At each end of its swing, a robot's elbow carries an iron dog toward a fixed seat. This part cushions the contact; two a robot make 800 a year.

- It is carried by a steel plate, 42 × 44 mm and 3 mm thick.
- Two M5 button screws clamp that plate, 11 mm either side of its middle. Their heads are 9.5 mm across and 2.75 mm high, and must stay reachable.
- The dog strikes 144 mm from the elbow's axis, on an area of about 36 × 30 mm.
- At the end of normal travel the dog stands about 12 mm from the plate. It must not touch yet, but should within 3° more.
- The drive can press with 3,925 N m. Replacement after such a strike is accepted.
- Grease and dust are present.

The pad has about 12 mm to work in. At 7 mm thick it stays about 5 mm clear in normal use and is met 5 / 144 rad, or 2°, later.

It is nitrile rubber, compression-moulded onto the steel plate, so the bond holds it and no screw pulls on rubber. The pad is 40 × 42 mm, 1 mm inside the plate all round. Its sides lean 1° for the mould, and the top edge is rounded by 2 mm so that the dog does not tear it.

Two 11 mm wells go down to the plate. The screws clamp steel on steel there, and their heads lie over 4 mm below the surface.

The full drive force is 3,925 / 0.144 = 27 kN, on roughly 900 mm² after the wells. At about 30 MPa the rubber is crushed, so it cushions light contacts and is replaced after a hard one.

The part in build123d (millimetres):

```python
"""Elbow buffer."""

from functools import cache
from build123d import *

DRAFT = 2
COUNTERBORE = {5: 10, 6: 11, 8: 15, 10: 18, 12: 20, 16: 26}
ELBOW_BUFFER = (42, 44, 10)
BUFFER_SCREWS, BUFFER_PLATE_T = [(-11, 0), (11, 0)], 3  # the rubber is bonded to a steel plate, which the screws clamp


def oblong(w, h, r=None, at=(0, 0)):
    """A rectangle with round corners, or with round ends."""
    with BuildSketch() as sketch:
        with Locations(at):
            if r:
                RectangleRounded(w, h, r)
            else:
                SlotOverall(max(w, h), min(w, h), rotation=90 * (h > w))
    return sketch.sketch


def prism(sketch, at, height, draft=DRAFT, edge=0):
    """A sketch drawn out of a plane, narrowing by its draft, with a rounded top edge."""
    with BuildPart() as part:
        extrude(at * sketch, height, dir=at.z_dir, taper=draft)
        if edge:
            fillet(part.faces().sort_by(Axis(at.origin, at.z_dir))[-1 if height > 0 else 0].edges(), edge)
    return part.part


def buffer(w, h, t):
    """The rubber, with wells down to its plate for the screws' heads."""
    with BuildPart() as pad:
        add(prism(oblong(w - 2, h - 2, 4), Plane.XY, t - BUFFER_PLATE_T, 1, edge=2))
        with Locations(*BUFFER_SCREWS):
            Hole(COUNTERBORE[6] / 2)
    return pad.part


@cache
def make_elbow_buffer():
    return buffer(*ELBOW_BUFFER)


result = make_elbow_buffer()
```
